Gloved fingers turn this knob, with up to 2 N m, to shut a centrifuge rotor's lid. Heights are from the rotor's base, lid closed.

It screws onto a hub boss, M32 x 1.5 up to 38.5, with a 28.5 mm spigot on to 41. A 5 mm key must still reach a nut in the middle: head 16 mm, top at 59, rising to 61.4.

The lid's hole is 40.2 mm, from 52.5 to 56, with a flat 74 mm across on top. The knob turns there on a 1 mm slip washer (47 x 40.3), held from below by a spiral ring for 40 mm shafts with at least 0.5 play, and sealed by a 36 x 2 O-ring squeezed 0.3.

Its lower end squeezes a 33 x 2.5 O-ring, in a 37.8 mm recess with its floor at 27.6, by 0.4, and must clear the body at 29. It spins at 15,000 rpm. Top below 75.

The load is small and the shape is round, so 6061-T6 bar is turned, then the flutes are milled and the knob anodised.

A 57 mm head with eight flutes, 3.75 mm deep, gives gloved fingers a hold; 2 N m is about 80 N at their roots. A 20 mm hole clears the nut's head by 2 mm all round, and a stepped recess takes weight out of the top.

The 40 mm stem has two grooves. The upper, 36.8 mm across, gives the lid's O-ring its 0.3 squeeze; the lower takes the spiral ring.

Inside, a plain 32.6 mm pilot meets the boss before the thread does and squares the knob. The thread starts at 32.5, so closing takes four turns.

The lower seal face lies at 29.7 to squeeze its O-ring by 0.4. A rim round it stands 0.3 mm proud, which keeps the face off the bench, and still clears the body by 0.4.

The part in CadQuery (millimetres):

```python
"""Knob."""

import cadquery as cq

LEDGE_Z = 37.5
BREAK = 0.4
HUB_CORD = 2.5
HUB_SQUEEZE = 0.4
GLAND_Z = 27.6
KNOB_CORD = 2
KNOB_SQUEEZE = 0.3
KNOB_GROOVE_W = 2.5
THREAD_D = 32
LID_H = 20
DISH_DEPTH = 1.5
LID_T = 3.5
LID_HOLE = 40.2
KNOB_D, KNOB_H, KNOB_HOLE = 57, 10, 20
FLUTES, FLUTE_R, FLUTE_ROOT_D = 8, 18, 49.5
RECESS_D, RECESS_DEPTH, WELL_D, WELL_DEPTH = 45, 5.5, 42, 7
STEM_D, STEM_ROOF_Z, PILOT_D, KNOB_THREAD_Z = 40, 42.5, 32.6, 32.5  # a plain pilot squares the knob before its thread starts
GUARD_D, GUARD_H = 38.2, 0.3  # a rim round the stem's seal face keeps that off the bench
WASHER_T = 1
RING_GROOVE_D, RING_GROOVE_W, END_PLAY, GROOVE_LAND = 37.5, 1.85, 0.5, 0.85  # DIN 471 groove, and the wall to the seal's groove
LID_TOP = LEDGE_Z + LID_H
DISH_Z = LID_TOP - DISH_DEPTH
CEILING_Z = DISH_Z - LID_T
KNOB_Z = DISH_Z + WASHER_T
KNOB_TOP = KNOB_Z + KNOB_H
SEAL_FACE_Z = GLAND_Z + HUB_CORD - HUB_SQUEEZE
STEM_Z = SEAL_FACE_Z - GUARD_H
RING_Z = CEILING_Z - END_PLAY - RING_GROOVE_W
KNOB_SEAL_Z = RING_Z + RING_GROOVE_W + GROOVE_LAND + KNOB_GROOVE_W / 2
KNOB_GROOVE_D = LID_HOLE - 2 * (KNOB_CORD - KNOB_SQUEEZE)
KNOB_GROOVES = [(RING_GROOVE_D, RING_Z, RING_GROOVE_W), (KNOB_GROOVE_D, KNOB_SEAL_Z - KNOB_GROOVE_W / 2, KNOB_GROOVE_W)]
KNOB_OUTSIDE = [(STEM_D / 2, STEM_Z, -0.3), (STEM_D / 2, KNOB_Z), (KNOB_D / 2, KNOB_Z, -0.3), (KNOB_D / 2, KNOB_TOP)]
KNOB_SOCKET = [(GUARD_D / 2, STEM_Z), (GUARD_D / 2 - GUARD_H, SEAL_FACE_Z), (PILOT_D / 2, SEAL_FACE_Z, -0.3),
               (PILOT_D / 2, KNOB_THREAD_Z - (PILOT_D - THREAD_D) / 2), (THREAD_D / 2, KNOB_THREAD_Z), (THREAD_D / 2, STEM_ROOF_Z), (KNOB_HOLE / 2, STEM_ROOF_Z, -1)]
KNOB_RECESS = [(RECESS_D / 2, KNOB_TOP, -0.3), (RECESS_D / 2, KNOB_TOP - RECESS_DEPTH), (WELL_D / 2, KNOB_TOP - RECESS_DEPTH),
               (WELL_D / 2, KNOB_TOP - WELL_DEPTH, 1), (KNOB_HOLE / 2, KNOB_TOP - WELL_DEPTH, -0.3)]


def half_section(corners):
    """The sketch that a turned piece is revolved from."""
    section = cq.Sketch().polygon([corner[:2] for corner in corners + corners[:1]])
    for r, z, size in (corner for corner in corners if len(corner) == 3):
        section.reset().vertices(cq.selectors.NearestToPointSelector((r, z, 0)))
        if size > 0:
            section.fillet(size)
        else:
            section.chamfer(-size)
    return section.reset()


knob = (
    cq.Workplane("XZ")
    .placeSketch(half_section(KNOB_OUTSIDE[::-1] + KNOB_SOCKET + KNOB_RECESS[::-1]))
    .revolve(360, (0, 0, 0), (0, 1, 0))
)
for d, low, width in KNOB_GROOVES:
    knob = knob.cut(cq.Workplane("XY", origin=(0, 0, low)).circle(STEM_D / 2).circle(d / 2).extrude(width))

flute = (
    cq.Workplane("XY", origin=(0, 0, KNOB_Z))
    .center(FLUTE_ROOT_D / 2 + FLUTE_R, 0)
    .circle(FLUTE_R)
    .extrude(KNOB_H)
)
for i in range(FLUTES):
    knob = knob.cut(flute.rotate((0, 0, 0), (0, 0, 1), i * 360 / FLUTES))

rim = knob.faces(">Z").val().outerWire()
result = knob.newObject(rim.Edges()).chamfer(BREAK)
```
